Behind the drill well of our rover, the rear compartment with the gas analyser is open. Design a screen for that opening. It carries nothing but its own weight and stops grit; we build one rover a year.

Datum: middle of the body at pivot height, y to the right, z up. Two upright 40 mm square posts stand at y = ±178. Their flat rear faces run from z = 120 to 345, and each has holes for M5 screws at z = 160 and 310. A frame tube's top lies at z = 120. A 7 mm cable crosses just above it, centred at z = 127.5.

A 25 mm sample tube passes through the screen's plane at 45 degrees, rising forwards. Its axis crosses the plane at y = 95, z = 183. The tube must not touch the screen.

With no load to carry, a flat sheet is enough: 2 mm aluminium 5052, laser cut and painted, with no bends. It is 396 mm wide, flush with the outer sides of the posts, and runs from z = 135 to 338. The lower edge leaves a 15 mm slot over the frame tube for the 7 mm cable. The upper edge stays on the flat part of the posts.

The sheet alone lets grit through this slot: it is open for the whole 316 mm between the posts, and the cable fills only 7 mm of that. A strip of soft foam therefore closes it, 20 mm square and 316 mm long, glued on top of the frame tube against the front of the sheet and slit for the cable. The strip reaches up to z = 140, and so laps the sheet by 5 mm.

Four 5.5 mm holes at y = ±178, z = 160 and 310, take the M5 screws. The corners are rounded to 6 mm.

A 25 mm tube at 45 degrees cuts an upright plane in an ellipse 35.4 mm high, and the sheet's thickness adds 2 mm. The opening is therefore 27 mm wide and 40 mm high, with 12 mm corners. It leaves 1 mm at each side and 1.3 mm above and below.

With the sheet alone, grit passes through this gap too. A collar of soft foam therefore closes it, 25 mm inside and 45 mm outside, with its rear end cut at 45 degrees. The collar is glued round the tube so that it lies flat against the front of the sheet; it covers 45 mm by 64 mm there, and the tube still doesn't touch the screen.

The part in CadQuery (millimetres):

```python
"""Bulkhead. x runs to the right, y up from pivot height, and z to the rear from the posts' rear faces. The sample chute passes it at a slant."""

import cadquery as cq

CLEARANCE = {3: 3.4, 4: 4.5, 5: 5.5, 6: 6.6, 8: 9, 10: 11, 12: 13, 16: 17}
RING_X = 170
UPRIGHT_Y = 178
POST = 40
BULKHEAD_T, BULKHEAD_Z, BULKHEAD_BOLT_Z = 2, (135, 338), (160, 310)  # a strip of foam on the frame tube closes the slot under the sheet
TRAY_T = 4
TRAY_Z = -155
TRAY_TOP = TRAY_Z + TRAY_T
REAR_UNITS = {"Chromatograph": ((230, 290, 330), [(-520, 0)], (190, 240), (1, 5)), "Crusher": ((130, 140, 240), [(-300, -60)], (100, 110), (1, 1)),
              "Oven": ((150, 150, 270), [(-330, -278)], (110, 110), (1, 2))}
CHUTE_SLOT = (27, 40)  # a foam collar on the chute closes the gap round it
INLET_AT = (15, -35)

INLET = cq.Vector(*INLET_AT, REAR_UNITS["Crusher"][0][2])  # on the crusher
CHUTE = cq.Vector(*REAR_UNITS["Crusher"][1][0], TRAY_TOP) + INLET

half, (width, height), mouth = UPRIGHT_Y + POST / 2, CHUTE_SLOT, CHUTE
y, z = -mouth.y, mouth.z - (RING_X + (POST + BULKHEAD_T) / 2) - mouth.x

slot = (
    cq.Workplane("XY", origin=(y, z, 0))
    .rect(width, height)
    .extrude(BULKHEAD_T)
    .edges("|Z")
    .fillet(12)
)

result = (
    cq.Workplane("XY", origin=(0, sum(BULKHEAD_Z) / 2, 0))
    .rect(2 * half, BULKHEAD_Z[1] - BULKHEAD_Z[0])
    .extrude(BULKHEAD_T)
    .edges("|Z")
    .fillet(6)
    .cut(slot)
    .faces(">Z")
    .workplane(origin=(0, 0, BULKHEAD_T))
    .pushPoints([(y, z) for y in (-UPRIGHT_Y, UPRIGHT_Y) for z in BULKHEAD_BOLT_Z])
    .hole(CLEARANCE[5])
)
```
